Switch boxes on valve actuators leave the factory with their cable entries closed. The installer later takes a closure out and fits a cable gland in its place.

What the closure has to do:

- Screw into an M20 x 1.5 entry, tapped 14 mm deep from a flat outer face.
- Press a flat rubber washer, 20 mm inside, 24 mm outside and 1.5 mm thick, down to 1.2 mm against that face, over its full width.
- Keep the box at IP65 while the plant room is hosed down, for as long as an entry stays unused.
- Go in and come out with an ordinary flat screwdriver.

It carries no load beyond the washer's pressure and the tightening. Each box has two entries and 5,000 boxes are built a year, so 10,000 pieces are needed.

At 10,000 a year, and with only a washer to press, an injection-moulded plug in PA6 does the job. The nylon thread is tough enough to be tightened and taken out again.

The flange is 24 mm across, so it covers the whole washer. The thread is 9 mm long. The squeezed washer takes 1.2 of that and 7.8 mm engage, about five turns.

A solid 20 mm plug would cool slowly and sink. It is hollowed from outside by a 15.5 mm recess, which leaves 2.3 to 2.4 mm to the thread's crests, close to the 2.2 mm flange and the 2.8 mm floor. The floor lies at the inner end and closes the entry.

The screwdriver slot is cut into that floor, 10 mm long, 1.6 wide and 1.5 deep, with 1.3 mm of plastic left below it. Nothing then has to stand out from the flange for turning.

The mould parts across the flange's rim, so no seam runs along the thread; the half that forms the thread unscrews.

The model, in build123d:

```python
"""Entry plug."""

from math import radians, tan
from build123d import *

ENTRY_D = 20
PLUG_D, PLUG_FLANGE, PLUG_THREAD = 24, 2.2, 9
UP, DOWN = (Align.CENTER, Align.CENTER, Align.MIN), (Align.CENTER, Align.CENTER, Align.MAX)
CUT = Mode.SUBTRACT


def cored(d, depth, draft=3):
    Cone(d / 2 - depth * tan(radians(draft)), d / 2, depth, align=DOWN, mode=CUT)


with BuildPart() as p:
    Cylinder(PLUG_D / 2, PLUG_FLANGE, align=UP)
    Cylinder(ENTRY_D / 2, PLUG_THREAD, align=DOWN)
    with Locations((0, 0, PLUG_FLANGE)):
        cored(15.5, PLUG_THREAD + PLUG_FLANGE - 2.8, 1)
    with Locations((0, 0, 1.3 - PLUG_THREAD)):  # screwdriver slot
        Box(10, 1.6, 2, align=UP, mode=CUT)
    fillet(p.edges().group_by(Axis.Z)[-1], 1)

result = p.part
```
